A terminal for wires of 0.14 to 2.5 mm² needs the spring that holds the wire, 2,500,000 a year. Stiff wires push it aside by hand, and it must then hold against a pull of 50 N. In mm from the top corner of the terminal's face, along the wire and square to it: the wire lies on a copper flange 7.1 below, from 7.1 to 13.5 in. The spring can bear against the underside of a copper tab, 2.2 below and from 12.2 to 13.7 in, and round a 2.7 post 5.7 in and 0.15 above, in a nest 4.1 across. The space is 5.0 wide, but only 3.4 from 3.7 below down to the flange. A round-tipped pusher comes in along the wire, about 3.3 below, and has to open the clamp by 2.3 in 2.5 of travel; the spring returns it. Air reaches 60 °C.

The spring is stamped from 0.32 mm stainless 301 strip and formed across the grain. Its foot hooks under the tab and its leg presses on the flange, so the force stays in the copper and does not load the housing.

Between them the strip makes a loop of 1.8 mm radius round the post. Most of the bending happens there, so the strip is 4.6 mm wide at the loop and narrows to 1.2 mm at the foot and 2.4 mm at the knee, which lets those bend too. The knees have a radius of 1.45 mm, 4.5 times the thickness, so that hard strip does not crack.

Once fitted, the leg stands at 64° to the wire: a pull makes it bite, and it is steep enough to drive the pusher back. Chamfered corners leave its edge 2.3 mm wide. I estimate that it folds at 62 N and that the open spring is probably past its elastic limit, so both need samples.

The program draws the spring free, before it is fitted. Formed with its leg just touching the flange, it would not press on the flange at all when closed, and would press on a 0.14 mm² wire with only about 2.4 N. So the loop is bent 5.7° less at the same radius, which puts the free leg's edge 0.5 mm below the flange's face and gives about 3 N on the flange and 5 N on that wire. This bends the open spring about a fifth further, probably past its elastic limit, so it would set at the first opening and lose some of that force. The tool therefore forms the leg lower still and opens each spring fully once, and the program's shape is the one that it has after that. The samples must have this shape and show that it keeps its force.

CAD program (OpenSCAD, mm):

```openscad
// Clamp spring, drawn free, after the tool has opened it fully once.

$fn = 96;

function polar(centre, radius, angle) = centre + radius * [cos(angle), sin(angle)];

CLAMP_V = -7.1;
// radii in the middle of the strip
LOOP = [5.7, 0.15];
LOOP_R = 1.8;
KNEE_R = 1.45;
SPRING_T = 0.32;
TIP_CHAMFER = 0.45;
FOOT_W = 1.2;
LOOP_W = 4.6;
SPRING_W = 3.2;
// foot and knee are narrow, so that heel and neck bend with the loop
KNEE_W = 2.4;
TAPER = 1;
// angles to the wire once fitted; the steep leg bites, and drives the pusher back
HEEL_ANGLE = 38;
NECK_ANGLE = 12;
LEG_ANGLE = 64;
NECK = 3;
// the free loop is bent this much less, so that the leg's edge stands 0.5 lower and presses on the flange
PRELOAD_ANGLE = 5.7;
TAB_V = -2.2;
FOOT_END = [14.2, TAB_V - SPRING_T / 2];
HEEL_TOP = polar(LOOP, LOOP_R + KNEE_R, 90 - HEEL_ANGLE);
HEEL = (HEEL_TOP[1] - FOOT_END[1] - KNEE_R) / sin(HEEL_ANGLE);
KNEE = polar(polar(LOOP, LOOP_R + KNEE_R, 270 - NECK_ANGLE), NECK, -NECK_ANGLE);
LEG_TOP = polar(KNEE, KNEE_R - SPRING_T / 2, 90 - LEG_ANGLE);
LEG = (LEG_TOP[1] - CLAMP_V) / sin(LEG_ANGLE);

// each run: length, end width, turn after it, radius of the turn
SPRING = [
    [FOOT_END[0] - polar(HEEL_TOP, HEEL, -HEEL_ANGLE)[0], FOOT_W, -HEEL_ANGLE, KNEE_R],
    [HEEL, LOOP_W, 180 + HEEL_ANGLE - NECK_ANGLE - PRELOAD_ANGLE, LOOP_R],
    [NECK, KNEE_W, NECK_ANGLE - LEG_ANGLE, KNEE_R],
    [TAPER, SPRING_W, 0, 0],
    [LEG - TAPER - TIP_CHAMFER, SPRING_W, 0, 0],
    [TIP_CHAMFER, SPRING_W - 2 * TIP_CHAMFER, 0, 0]
];

// A section is [middle, heading, width].
function bend(at, heading, width, turn, radius) =
    let (side = sign(turn),
         centre = polar(at, side * radius, heading + 90),
         steps = ceil(abs(turn) * $fn / 360))
    [for (i = [1 : steps])
        let (h = heading + turn * i / steps)
        [polar(centre, side * radius, h - 90), h, width]];

function sections(runs, at, heading, i = 0) =
    i == len(runs) ? [] :
    let (length = runs[i][0],
         width = runs[i][1],
         turn = runs[i][2],
         radius = runs[i][3],
         end = polar(at, length, heading),
         arc = turn == 0 ? [] : bend(end, heading, width, turn, radius),
         next = turn == 0 ? end : arc[len(arc) - 1][0])
    concat([[end, heading, width]], arc, sections(runs, next, heading + turn, i + 1));

module strip(runs, at, heading, thickness) {
    path = concat([[at, heading, runs[0][1]]], sections(runs, at, heading));
    last = 4 * (len(path) - 1);

    points = [
        for (s = path, corner = [[-1, -1], [-1, 1], [1, 1], [1, -1]])
            let (p = polar(s[0], corner[1] * thickness / 2, s[1] + 90))
            [p[0], corner[0] * s[2] / 2, p[1]]
    ];
    sides = [
        for (i = [0 : len(path) - 2], k = [0 : 3])
            let (a = 4 * i + k, b = 4 * i + (k + 1) % 4)
            [a, b, b + 4, a + 4]
    ];

    polyhedron(
        points = points,
        faces = concat([[3, 2, 1, 0]], sides, [[last, last + 1, last + 2, last + 3]]),
        convexity = 6
    );
}

strip(SPRING, FOOT_END, 180, SPRING_T);
```
